Top cover for the right hand of a small transmitter: a grip to hold, and a round pod for the thumb stick. Datum: the table under the transmitter's centre, x right, y away from the pilot.

- The tub's rim is at z = 21: a 24.2 mm radius at (51, 27), running into a grip that ends near y = -53.
- Screws of 2.2 mm come up from seats at z = 18.6, at (50, -35), (60, 0) and (37.1, 40.9).
- A stick cap, 39.6 mm across and 1.5 mm thick, lies with its face at z = 42.5. Below it is a 33.6 mm skirt, 1.6 mm deep, with a 2 mm key toward +y.
- The circuit board enters from the centre at y = -20 to -2, z = 22 to 23.6.
- A finger key, 11.4 x 12.8 mm, leaves the pod 35° from +x toward +y. Its 13 mm wide, 1 mm flange reaches up to z = 35.2 and slides between 19.7 and 21.2 mm from the pod's axis, and bottoms on its switch at the inner end.

It must survive a 1.5 m drop. 100,000 a year.

The hand wants a rounded shape and the screws want a firm boss, so I mould the cover in ABS with 1.6 mm walls. The grip's top is 39 mm above the table at y = 0 and falls 5.5 degrees toward the palm. A 5 mm blend joins it to the pod, so there is no sharp corner where the two meet. The palm end still has one: from about x = 21 to 43 the top meets the end face in an edge of about 115 degrees with no radius. That edge must be rounded by 1 mm before the mould is cut.

The rim is level at z = 21, apart from two notches that let the board in and the key out. Three bosses of 4.4 mm take the screws from below. The one in the pod stands near the outer wall, and a web ties it there.

The pod's top has a stepped seat for the cap, with a notch for its key, so the stick's window can't go in turned. Two slotted ribs hang down over the finger key and hold its flange. The slots are 1.8 mm wide for the 1 mm flange: 0.5 mm is the key's travel and 0.3 mm is spare. So the key bottoms on its switch, and the slots' inner ends only take a blow; their outer ends keep the key in.

The model, in CadQuery:

```python
"""Right grip."""

import math
import cadquery as cq

SIDES = (-1, 1)
DRAFT = 1
GLUE_GAP = 0.06
WALL = 1.6
PARTING = 21
POD_X = 51
POD_Y = 27
POD_R = 24.2
POD_SHOULDER = 36
POD_TOP = 42.5
POD_BLEND = 5
CAP_R = 19.8
CAP_T = 1.5
CAP_SKIRT_R = 16.8
CAP_KEY = 2
GRIP_TOP, GRIP_SLOPE = 39, 5.5  # height of the grip's top at y = 0, and its fall toward the hand
GRIP_FOOT = [(70.4, 22), (70.2, 2), (69, -15), (67.2, -28), (62.6, -38.2), (54.4, -46.6), (44, -52), (32, -52.6), (19.4, -50.4), (18.2, -48), (31.6, -37.3), (34.2, -16.5), (30.8, 5), (33, 22)]
GRIP_WAIST = [(69.9, 22), (69.6, 2), (68.3, -15), (66.4, -27.8), (61.6, -37.4), (53.4, -44.6), (43.4, -48.8), (32, -50), (19.7, -50), (18.5, -48.1), (31.8, -37.4), (34.5, -16.5), (31.2, 5), (33.4, 22)]
GRIP_CROWN = [(61.5, 22), (61, 2), (60, -15), (58.4, -26.6), (55.2, -35), (50, -42), (43, -46.4), (32, -48), (21.2, -49.4), (20.4, -48.3), (33.6, -38), (37.6, -16.5), (34.6, 5), (36.6, 22)]
GRIP_ROUND = [1, 1, 1, 1, 1, 0.7, 0, 0, 0.3, 1, 1, 1, 1, 1]  # from waist to crown: 1 a quarter ellipse, 0 straight
WAIST_DROP = 5.5
DRUM_X = 38
BUTTON_ANGLE = 35
BUTTON_W = 13
BUTTON_TOP = 34
BUTTON_BACK = 20.2
BUTTON_FLANGE = 1
BUTTON_TRAVEL = 0.5
BUTTON_LIP = 1.2
GUIDE_X = 5.6
GUIDE_R = 18.2
GUIDE_T = 1.1
BUTTON_SPARE = 0.3  # the key bottoms on its switch; the slots end this much further in, and take a blow
PCB_LOW, PCB_T = 22, 1.6
PCB_TOP = PCB_LOW + PCB_T
PCB_FRONT, PCB_BACK = -20, -2  # where the board passes into a grip
POD_BOSS_R, POD_BOSS_ANGLE = 19.7, 135
GRIP_SCREWS = [(50, -35), (60, 0), (POD_X + POD_BOSS_R * math.cos(math.radians(POD_BOSS_ANGLE)), POD_Y + POD_BOSS_R * math.sin(math.radians(POD_BOSS_ANGLE)))]
BOSS_D = 4.4
BOSS_LOW = PARTING - 0.8
PILOT_D = 1.7


def lean(height, angle=DRAFT):
    return height * math.tan(math.radians(angle))


def cone(x, y, z0, z1, d0, d1):
    """An upright pin, boss or hole from diameter d0 at z0 to d1 at z1."""
    return cq.Solid.makeCone(d0 / 2, d1 / 2, z1 - z0, cq.Vector(x, y, z0), cq.Vector(0, 0, 1))


def block(x, y, z0, z1, width, length, corner, draft=DRAFT):
    """A block with round corners, of that width and length at z0, which narrows by the draft toward z1."""
    d = lean(abs(z1 - z0), draft)
    foot = cq.Sketch().rect(width, length).vertices().fillet(corner)
    head = cq.Sketch().rect(width - 2 * d, length - 2 * d).vertices().fillet(corner - d)
    return (
        cq.Workplane("XY", origin=(x, y, z0))
        .placeSketch(foot, head.moved(cq.Location(cq.Vector(0, 0, z1 - z0))))
        .loft(ruled=True)
    )


def at_pod(body, angle):
    """Turn a body about the pod's axis and set it in the pod."""
    return body.rotate((0, 0, 0), (0, 0, 1), angle).translate((POD_X, POD_Y, 0))


def inset(points, d):
    """An outline that runs clockwise, moved inward by d."""
    out = []
    for before, here, after in zip(points[-1:] + points[:-1], points, points[1:] + points[:1]):
        a = (cq.Vector(*here) - cq.Vector(*before)).normalized()
        b = (cq.Vector(*after) - cq.Vector(*here)).normalized()
        step = d / (1 + a.dot(b))
        out.append((here[0] + step * (a.y + b.y), here[1] - step * (a.x + b.x)))
    return out


def grip_wire(points, z, wall=0.0, slope=0.0):
    """A level of the grip; a level inside the wall has no blunt tip."""
    p = [cq.Vector(x, y, z + lean(y, slope)) for x, y in (inset(points[:8] + points[9:], wall) if wall else points)]
    lines = [cq.Edge.makeLine(a, b) for a, b in zip(p[8:], p[9:] + p[:1])]
    return cq.Wire.assembleEdges([cq.Edge.makeSpline(p[:7]), cq.Edge.makeSpline(p[6:9]), *lines])


def grip_body(wall=0.0):
    """The right grip, or what lies wall inside it: a drafted skirt and a rounded shoulder."""
    levels = []
    for angle in (0, 20, 40, 60, 80):
        up = math.sin(math.radians(angle)) / math.sin(math.radians(80))
        over = (1 - math.cos(math.radians(angle))) / (1 - math.cos(math.radians(80)))
        shares = [k * over + (1 - k) * up for k in GRIP_ROUND]
        points = [(x0 + (x1 - x0) * t, y0 + (y1 - y0) * t) for (x0, y0), (x1, y1), t in zip(GRIP_WAIST, GRIP_CROWN, shares)]
        levels.append(grip_wire(points, GRIP_TOP - WAIST_DROP + (WAIST_DROP - wall) * up, wall, GRIP_SLOPE))
    skirt = cq.Solid.makeLoft([grip_wire(GRIP_FOOT, PARTING - wall, wall), levels[0]], True)
    return cq.Workplane(obj=skirt.fuse(cq.Solid.makeLoft(levels)))


def pod_body(wall=0.0):
    r, top = POD_R - wall, POD_TOP - wall * (CAP_T + WALL) / WALL
    shoulder, crown = (r - lean(POD_SHOULDER - PARTING), POD_SHOULDER - wall / 4), (CAP_R + 0.7, top)
    return (
        cq.Workplane("XZ")
        .moveTo(*crown)
        .lineTo(0, top)
        .lineTo(0, PARTING - wall)
        .lineTo(r + lean(wall), PARTING - wall)
        .lineTo(*shoulder)
        .radiusArc(crown, -22)
        .close()
        .revolve(360, (0, 0, 0), (0, 1, 0))
        .translate((POD_X, POD_Y, 0))
    )


def boss(x, y, low, top):
    return cone(x, y, low, top, BOSS_D, BOSS_D + 2 * lean(top - low, 0.6))


def pilot(x, y, mouth, depth):
    """Pilot hole for a 2.2 mm thread-forming screw."""
    return cone(x, y, mouth, mouth + depth, PILOT_D, PILOT_D - 2 * lean(depth, 0.6 * DRAFT))


def button_guides(face, root):
    """Two ribs of the right pod that end at face, each slotted for the key's flange."""
    back, front = BUTTON_BACK - BUTTON_TRAVEL - BUTTON_SPARE, BUTTON_BACK + BUTTON_FLANGE
    floor, mouth = face + BUTTON_LIP, face + 0.3
    left, right = (block((GUIDE_R + POD_R) / 2, s * GUIDE_X, face, root, POD_R - GUIDE_R, GUIDE_T, 0.2, -0.6 * DRAFT) for s in SIDES)
    slot = (
        cq.Workplane("XZ")
        .polyline([(back - 0.3, face), (back, mouth), (back, floor), (front, floor), (front, mouth), (front + 0.3, face)])
        .close()
        .extrude(BUTTON_W, both=True)
    )
    return at_pod(left.union(right).cut(slot), BUTTON_ANGLE)


def grip_notches():
    """Openings in the grip's rim: one for the board, one for the shoulder button."""
    front, back, half = PCB_FRONT, PCB_BACK, BUTTON_W / 2 - 0.6
    board = (
        cq.Workplane("YZ", origin=(DRUM_X + 1, 0, 0))
        .polyline([(front - 2, PARTING - 1), (back + 2, PARTING - 1), (back + 1, PCB_TOP + 4), (front - 1, PCB_TOP + 4)])
        .close()
        .extrude(-10)
    )
    button = (
        cq.Workplane("YZ", origin=(BUTTON_BACK, 0, 0))
        .polyline([(-half - 0.3, PARTING - 1), (half + 0.3, PARTING - 1), (half, BUTTON_TOP + 0.2), (-half, BUTTON_TOP + 0.2)])
        .close()
        .extrude(6)
    )
    return board, at_pod(button, BUTTON_ANGLE)


def is_pod_joint(edge):
    """Whether an edge is part of the seam where the grip runs into the pod's side."""
    reach = max(math.hypot(p.x - POD_X, p.y - POD_Y) for p in (edge.startPoint(), edge.endPoint()))
    return reach < POD_R + 0.1 and edge.Center().y < POD_Y - 1 and edge.BoundingBox().zlen > 0.1


def make_right_grip():
    """Cover of the right grip with its stick pod."""
    cover = grip_body().union(pod_body()).edges().filter(is_pod_joint).fillet(POD_BLEND)
    cover = cover.cut(grip_body(WALL)).cut(pod_body(WALL))
    for x, y in GRIP_SCREWS[:2]:
        cover = cover.union(boss(x, y, BOSS_LOW, GRIP_TOP + lean(y, GRIP_SLOPE) - WALL / 2))
    roof = POD_TOP - CAP_T - WALL + 0.2
    cover = cover.union(boss(*GRIP_SCREWS[2], BOSS_LOW, roof))
    web = block(POD_BOSS_R + BOSS_D / 2, 0, PARTING, roof, BOSS_D, BOSS_D - 0.2, 0.3, -0.6 * DRAFT)
    cover = cover.union(at_pod(web, POD_BOSS_ANGLE).intersect(pod_body(WALL / 2)))  # web to the wall
    cover = cover.union(button_guides(BUTTON_TOP + 0.2, roof).intersect(pod_body(WALL / 2)))
    for x, y in GRIP_SCREWS:
        cover = cover.cut(pilot(x, y, BOSS_LOW, 12))

    # seat of the pod cap, with a key notch
    seat = (POD_X, POD_Y, POD_TOP)
    cover = (
        cover.cut(cq.Workplane("XY", origin=seat).circle(CAP_R + 0.15).extrude(-CAP_T))
        .cut(cq.Workplane("XY", origin=seat).circle(CAP_SKIRT_R + 2 * GLUE_GAP).extrude(-(CAP_T + WALL + 1)))
        .cut(cq.Workplane("XY", origin=seat).moveTo(0, CAP_SKIRT_R).rect(CAP_KEY + 0.2, CAP_KEY + 0.2).extrude(-(CAP_T + WALL + 1)))
    )
    for notch in grip_notches():
        cover = cover.cut(notch)
    return cover


result = make_right_grip()
```
